This is the lid over the battery bay of a small VTOL drone. Crews lift it off by hand at every pack change. Positions are x aft from the nose, y sideways and z up from the floor, in mm.

- Opening, seen from the side: (5, 78), (16.5, 68), (112, 72), (170, 99), corners rounded. A ledge 2.5 wide runs round it, 1.15 below the skin.
- The outside continues the pod: half width 19.5, 32.8, 39 and 41.5, and top at z 78.5, 92.3, 99.5 and 104, at x 20, 60, 100 and 170.
- The pod has two magnets, 6 across, facing up at (27, 0, 71) and (163, 0, 96). Round each is a cone that narrows to 8.5.
- Battery and strap reach z 86 from x 52 to 143.5; leads reach z 98 from x 127 to 151, within y ±5.2.
- It lets in cooling air from ahead.
- Suction at 15 m/s is under 2 N.
- No tools. 100 a year.

A lid that comes off by hand, with magnets already in the pod, needs only magnets of its own. Two bosses of 8.2 mm hang from the crown, each with a pocket for a 6 x 3 magnet, and their chamfered ends drop into the pod's cones. So the cones centre the lid, and its edge can keep an even 0.3 mm seam.

I sinter it in PA12: 100 double-curved shells a year don't pay for a mould. The wall is 0.85 mm, which leaves 0.3 mm over the ledge.

Air comes in through a flush vent. Its ramp starts 4.5 mm wide at x 41 and sinks to 5.5 mm deep and 17 wide at x 71, where a mouth of 16 x 3 mm leads under the skin. There the ramp still clears the battery, and it ends well ahead of the battery leads. A scoop would stand proud and catch on hands and shelves.

The model, in FreeCAD:

```python
"""Canopy."""

import math

import FreeCAD as App
import Part
from FreeCAD import Vector

SIDES = (1, -1)  # right, left
FIT = 0.3  # play of a printed socket on what it takes
LEAD_IN = 0.3  # chamfer round the lower end of a boss
POD = [(0.2, 2, 61.4, 64.6, 63), (4, 8.5, 55.5, 69.5, 63), (10, 13.5, 50.5, 73.5, 63), (20, 19.5, 45, 78.5, 63), (40, 27.5, 38.5, 86.5, 63.5),
       (60, 32.8, 34, 92.3, 64), (80, 36.5, 31.3, 96.5, 64.5), (100, 39, 29.5, 99.5, 65), (120, 40.5, 28.5, 101.7, 65.5), (145, 41.3, 28, 103.3, 66),
       (170, 41.5, 28, 104, 66), (200, 41.5, 28.5, 104, 66.5), (230, 39.5, 31, 104, 68), (260, 34.5, 37, 104, 71), (290, 27.5, 46, 104, 76),
       (320, 20.3, 58, 103.3, 82.5), (350, 15, 70, 101.5, 87.5), (370, 11.5, 77.5, 99.7, 89.5), (387, 7.3, 82.7, 97.3, 90)]
POD_END = POD[-1][0]
POD_FULLNESS = [(0, 2, 2), (60, 2.1, 2.4), (170, 2.35, 2.6), (290, 2.35, 2.5), (POD_END, 2, 2)]  # x, power of the section above and below
POD_WALL = 0.85
POD_ROOM = (4, 376)  # the hollow begins and ends here


def between(a, b, share):
    return a + (b - a) * share


def smooth(rows, at):
    """The row at a station, on curves that pass through the given rows and never overshoot them."""
    steps = [b[0] - a[0] for a, b in zip(rows, rows[1:])]
    rates = [[(v - u) / h for u, v in zip(a, b)] for a, b, h in zip(rows, rows[1:], steps)]
    slopes = [rates[0], *([2 * p * q / (p + q) if p * q > 0 else 0 for p, q in zip(a, b)] for a, b in zip(rates, rates[1:])), rates[-1]]
    k = min(max(sum(r[0] <= at for r in rows) - 1, 0), len(steps) - 1)
    t, h = (at - rows[k][0]) / steps[k], steps[k]
    return [(1 + 2 * t) * (1 - t) ** 2 * a + t * (1 - t) ** 2 * h * p + t * t * (3 - 2 * t) * b + t * t * (t - 1) * h * q
            for a, b, p, q in zip(rows[k], rows[k + 1], slopes[k], slopes[k + 1])][1:]


def pod_row(x, wall=0.0):
    """Half width, belly, top and widest line of the pod at x, a wall's depth under the skin."""
    rows = [(math.sqrt(r[0]), *r[1:]) for r in POD]
    here, ahead = smooth(rows, math.sqrt(x)), smooth(rows, math.sqrt(x - 0.1))
    return [v + way * wall * math.hypot(1, (v - u) / 0.1) for v, u, way in zip(here, ahead, (-1, 1, -1, 0))]


def pod_point(x, turn, wall=0.0):
    """The point of the pod's section at x, turn degrees round from the right side over the top."""
    half, belly, top, mid = pod_row(x, wall)
    c, s = math.cos(math.radians(turn)), math.sin(math.radians(turn))
    high, power = (top - mid, smooth(POD_FULLNESS, x)[0]) if s > 0 else (mid - belly, smooth(POD_FULLNESS, x)[1])
    reach = (abs(c) ** power + abs(s) ** power) ** (-1 / power)
    return Vector(x, half * c * reach, mid + high * s * reach)


def spline(points, start, end):
    """The cubic spline through points one step of its parameter apart, with the given tangents at its ends."""
    second, last_but_one = points[0] + start * (1 / 3), points[-1] - end * (1 / 3)
    sums = [p * 6 for p in points[1:-1]]
    sums[0] = sums[0] - second * 1.5
    sums[-1] = sums[-1] - last_but_one * 1.5
    weights = [3.5] + [4.0] * (len(sums) - 2) + [3.5]
    for k in range(1, len(sums)):
        sums[k] = sums[k] - sums[k - 1] * (1 / weights[k - 1])
        weights[k] -= 1 / weights[k - 1]
    inner = [sums[-1] * (1 / weights[-1])]  # from the last to the first
    for k in range(len(sums) - 2, -1, -1):
        inner.append((sums[k] - inner[-1]) * (1 / weights[k]))
    poles = [points[0], second, *inner[::-1], last_but_one, points[-1]]
    curve = Part.BSplineCurve()
    curve.buildFromPolesMultsKnots(poles, [4] + [1] * len(sums) + [4], [float(k) for k in range(len(points))], False, 3)
    return curve.toShape()


def pod_section(x, wall):
    halves = [[pod_point(x, start + 15 * k, wall) for k in range(13)] for start in (-90, 90)]
    pace = pod_row(x, wall)[0] * math.radians(15)
    return Part.Wire([spline(points, Vector(0, way * pace, 0), Vector(0, -way * pace, 0)) for points, way in zip(halves, SIDES)])


def pod(wall=0.0):
    first, last = (POD[0][0], POD_END) if wall < POD_WALL else POD_ROOM
    if wall:
        first, last = first + 2 * wall, last - wall
    shares = [k / 39 for k in range(40)]  # the sections crowd toward both ends
    sections = [pod_section(between(first, last, 0.75 * (1 - math.cos(math.pi * u)) / 2 + 0.22 * u**2 + 0.03 * u), wall) for u in shares]
    return Part.makeLoft(sections, True, False, False, 8)


SEAM = 0.3  # round the covers
EMBED = POD_WALL / 2  # ribs and bosses end this far under the skin
CANOPY_SILL = [(5, 115), (5, 78), (16.5, 68), (112, 72), (170, 99), (170, 115)]  # x, z
CANOPY_CORNERS = [1, 12, 80, 6]
FRONT_VENT = (41, 71)
VENT_WIDTH, VENT_DEPTH = (4.5, 17), 5.5
MAGNET_D, MAGNET_H = 6, 3
MAGNETS = [(27, 71), (163, 96)]  # x, and the height at which each pair meets
MAGNET_BOSS = MAGNET_D + 2.2


def canopy_zone(grow):
    """All that lies above the canopy's sill, grown outward."""
    sill = [Vector(x, -50, z) for x, z in CANOPY_SILL]
    start = sill[0] + Vector(-grow, 0, grow)
    end = sill[-1] + Vector(grow, 0, grow)
    edges, at = [], start
    for before, corner, after, radius in zip(sill, sill[1:], sill[2:], CANOPY_CORNERS):
        u = (corner - before).normalize()
        v = (after - corner).normalize()
        inward = (v - u).normalize()
        centre = corner + inward * (radius / inward.cross(v).Length)
        reach = radius + grow
        a = centre + Vector(u.z, 0, -u.x) * reach
        b = centre + Vector(v.z, 0, -v.x) * reach
        edges.append(Part.LineSegment(at, a).toShape())
        edges.append(Part.Arc(a, centre - inward * reach, b).toShape())
        at = b
    edges.append(Part.LineSegment(at, end).toShape())
    edges.append(Part.LineSegment(end, start).toShape())
    return Part.Face(Part.Wire(edges)).extrude(Vector(0, 100, 0))


def vent_zone(vent, grow=0.0, mouth=False):
    """The room above a flush vent's ramp, grown outward; or the mouth that leads on under the skin."""
    (tip, end), (narrow, wide) = vent, VENT_WIDTH
    floor = [pod_row(tip)[2] - 0.4 - grow, pod_row(end)[2] - VENT_DEPTH - grow]
    if mouth:
        return Part.makeBox(4, wide - 1, VENT_DEPTH - 2.5, Vector(end - 1, -(wide - 1) / 2, floor[1] + 0.3))
    first, last = tip - grow, end + grow
    side = [(between(first, last, share), between(narrow, wide, swell) / 2 + grow) for share, swell in ((0, 0), (0.3, 0.33), (0.7, 0.83), (1, 1))]
    curves = []
    for hand in SIDES:
        curve = Part.BSplineCurve()
        curve.interpolate([Vector(x, hand * y, 70) for x, y in side])
        curves.append(curve.toShape())
    front, back = [Part.LineSegment(Vector(x, y, 70), Vector(x, -y, 70)).toShape() for x, y in (side[0], side[-1])]
    zone = Part.Face(Part.Wire([curves[0], back, curves[1], front])).extrude(Vector(0, 0, 45))
    rise = (floor[1] - floor[0]) / (end - tip)
    x1, x2 = first - 5, last + 5
    ramp = Part.makePolygon([Vector(x1, -50, floor[0] + rise * (x1 - tip)), Vector(x2, -50, floor[0] + rise * (x2 - tip)),
                             Vector(x2, -50, 120), Vector(x1, -50, 120), Vector(x1, -50, floor[0] + rise * (x1 - tip))])
    return zone.common(Part.Face(ramp).extrude(Vector(0, 100, 0)))


canopy = pod().common(canopy_zone(-SEAM))
canopy = canopy.cut(pod(POD_WALL).cut(vent_zone(FRONT_VENT, POD_WALL)))
canopy = canopy.cut(vent_zone(FRONT_VENT))
canopy = canopy.cut(vent_zone(FRONT_VENT, mouth=True))

room = pod(EMBED)  # bosses are trimmed to end within the wall
for x, z in MAGNETS:
    boss = Part.makeCylinder(MAGNET_BOSS / 2, 110 - z, Vector(x, 0, z))
    boss = boss.makeChamfer(LEAD_IN, [e for e in boss.Edges if e.BoundBox.ZMax < z + 1])
    canopy = canopy.fuse(boss.common(room))
    canopy = canopy.cut(Part.makeCylinder((MAGNET_D + FIT) / 2, MAGNET_H + 1, Vector(x, 0, z - 1)))

result = max(canopy.Solids, key=lambda s: s.Volume)
Part.show(result)
```
